One hub design is to serve all three wheels of a small solar racer, 15,000 hubs a year.

In front, two of them turn freely on a fixed 1.4 mm steel rod, with no oil, between two stops 7.3 mm apart. They need a little end play. At 1 m/s they turn at about 1,800 rpm.

At the rear, the third is driven by a 1.0 mm motor shaft that stands 6 mm out of the motor. A soft sleeve, 1.7 mm outside and 0.9 inside, goes between shaft and hub, and it must be squeezed enough to carry 0.23 mN m.

A rubber tyre, 6.3 mm wide with a 4.5 mm bore, is stretched over the hub by hand. The tyre must not touch the stops. No wheel carries more than 0.06 N. Beginners assemble it, so it should not be possible to fit it the wrong way round.

A single 1.6 mm bore does both jobs. On the 1.4 mm rod it leaves 0.2 mm of running play. Round the 1.0 mm shaft it leaves a 0.3 mm gap for the sleeve's 0.4 mm wall, which is squeezed by a quarter.

The hub is injection moulded in natural PA6, which runs dry on steel at these tiny loads. It is 6.9 mm long, so the front wheels have 0.4 mm of end play, and it stands 0.3 mm out of the tyre on each side, so nylon meets the stops and not rubber.

The outside is 5.1 mm at the middle, which stretches the tyre by 0.6. It tapers by half a degree toward both ends, so the mould can part at the middle, where the tyre hides the parting line and the gate. Both ends are alike, with 0.3 mm chamfers that lead in the rod, the sleeve and the tyre.

The model, in FreeCAD:

```python
"""Hub. The same either way round; it runs on the axle, or grips the drive sleeve."""

import math
import FreeCAD as App
import Part
from FreeCAD import Vector


def tan(degrees):
    return math.tan(math.radians(degrees))


HUB_D, HUB_L, HUB_BORE, HUB_LEAD_IN = 5.1, 6.9, 1.6, 0.3
HUB_DRAFT = 0.5  # both ways from the middle

end, end_r = HUB_L / 2, HUB_D / 2 - HUB_L / 2 * tan(HUB_DRAFT)
bore_r = HUB_BORE / 2

# the outer lead-in is measured along the drafted side
lead_r = end_r + HUB_LEAD_IN * math.sin(math.radians(HUB_DRAFT))
lead_z = end - HUB_LEAD_IN * math.cos(math.radians(HUB_DRAFT))

points = [
    Vector(bore_r, 0, -end + HUB_LEAD_IN),
    Vector(bore_r + HUB_LEAD_IN, 0, -end),
    Vector(end_r - HUB_LEAD_IN, 0, -end),
    Vector(lead_r, 0, -lead_z),
    Vector(HUB_D / 2, 0, 0),
    Vector(lead_r, 0, lead_z),
    Vector(end_r - HUB_LEAD_IN, 0, end),
    Vector(bore_r + HUB_LEAD_IN, 0, end),
    Vector(bore_r, 0, end - HUB_LEAD_IN),
]
section = Part.Face(Part.makePolygon(points + points[:1]))
hub = section.revolve(Vector(0, 0, 0), Vector(0, 0, 1), 360)

result = hub
Part.show(result)
```
